If a robot's lift overruns its top end, a urethane buffer 20 mm in diameter rises against this part and pushes it upward with 2.9 kN. The part stands on an upright milled face of a cast aluminium frame, which can be tapped and drilled to suit. The buffer's axis is 39.5 mm out from that face, and its top must be met at a level I call zero. The face reaches from 3 mm below that level to 21 mm above it, where a cover begins. Sideways it reaches 10 mm to one side of the buffer's axis and 25 mm to the other. There are two per robot, so 800 a year, in dry, clean air.

A push of 2.9 kN at 39.5 mm tips the block with 115 N·m, and it would pivot on its upper edge. I make it a plain 24 × 50 × 20 mm block, milled from 6061-T6. The 50 mm depth just covers the buffer.

Two M6 screws run through its whole depth, only 5.5 mm above the underside, because there they stand furthest from the pivot: 115 / 0.0145 / 2 = 4 kN each. I use class 12.9 screws, tightened well above this load. A 6 mm dowel above them takes the shear, 2,900 / 28.27 = 103 MPa, so the screws needn't. Its hole is reamed 8.5 mm deep from the seat.

Counted as a bare cantilever, the drilled section at the seat bears about 90 MPa, well within this alloy's strength.

The model, in build123d:

```python
"""Stop block. y = 0 is its seat, and z = 0 the level at which the buffer meets it. x = 0 lies 2 mm from the buffer's axis, toward the wider side of the face."""

import math
from functools import cache
from build123d import *

CLEARANCE = {2: 2.4, 2.5: 2.9, 3: 3.4, 4: 4.5, 5: 5.5, 6: 6.6, 8: 9}
POINT = math.tan(math.radians(20))  # height of a 140 degree drill point, in radii
ROOT = -0.5  # marks a profile's corner for a 0.5 mm fillet; this part has none
DOWEL_LEAD = 0.3


def both_x(*points):
    return [(s * x, y) for x, y in points for s in (1, -1)]


def behind(y, points):
    """Places (x, z) that enter from the rear."""
    return [Location((x, y, z), (-90, 0, 0)) for x, z in points]


def before(y, points):
    return [Location((x, y, z), (90, 0, 0)) for x, z in points]


STOP_BLOCK = (24, 50, 20)
STOP_HOLES = both_x((6, 5.5))
STOP_DOWEL = (0, 14.5)


def chamfered(rows):
    """The corners of a turned profile. A row is (r, z), or (r, z, chamfer); a negative chamfer is a fillet."""
    points = []
    for last, row, following in zip(rows[-1:] + rows[:-1], rows, rows[1:] + rows[:1]):
        if len(row) == 2:
            points.append(tuple(row))
            continue
        for other in (last, following):
            share = abs(row[2]) / math.dist(row[:2], other[:2])
            points.append((row[0] + (other[0] - row[0]) * share, row[1] + (other[1] - row[1]) * share))
    return points


def profile(rows):
    fillets = [row for row in rows if row[2:] == (ROOT,)]
    face = Face(Wire.make_polygon([(r, 0, z) for r, z in chamfered([row[:2] if row in fillets else row for row in rows])]))
    return face.fillet_2d(-ROOT, [face.vertices().sort_by_distance((r, 0, z))[0] for r, z, _ in fillets]) if fillets else face


def outline(rows):
    """A flat outline. A row is (x, y), or (x, y, radius)."""
    face = Face(Wire.make_polygon([row[:2] for row in rows]))
    for row in rows:
        if len(row) == 3:
            face = face.fillet_2d(row[2], [face.vertices().sort_by_distance(row[:2])[0]])
    return face if face.normal_at().Z > 0 else -face


def patch(x0, x1, y0, y1, radius=0):
    return outline([(x, y, radius) if radius else (x, y) for x, y in ((x0, y0), (x1, y0), (x1, y1), (x0, y1))])


def raise_(sketch, z0, z1, mode=Mode.ADD):
    """Extrudes a plan between two heights."""
    extrude(sketch.moved(Pos(0, 0, z0)), amount=z1 - z0, dir=(0, 0, 1), mode=mode)


def holes(places, rows):
    """A hole of this profile (r, depth) at each place."""
    rows = [(0, 0), *rows] + ([(0, rows[-1][1])] if rows[-1][0] else [])
    with Locations(*places):
        add(Solid.revolve(profile([(r, -depth) for r, depth in rows]), 360, Axis.Z), mode=Mode.SUBTRACT)


def drilled(places, d, depth):
    holes(places, [(d / 2, 0), (d / 2, depth)])


def reamed(places, d, depth, through=False):
    """A dowel hole with its lead-in."""
    r = round(d - 0.2, 1) / 2
    holes(places, [(d / 2 + DOWEL_LEAD, 0), (d / 2, DOWEL_LEAD), (d / 2, depth)] + ([] if through else [(r, depth), (r, depth + 0.6), (0, depth + 0.6 + r * POINT)]))


@cache
def make_stop_block():  # the rising buffer meets its underside
    width, depth, height = STOP_BLOCK
    with BuildPart() as block:
        raise_(patch(-width / 2, width / 2, 0, depth), 0, height)
        drilled(behind(depth, STOP_HOLES), CLEARANCE[6], depth)
        reamed(before(0, [STOP_DOWEL]), 6, 8.5)
    return block.part


result = make_stop_block()
```
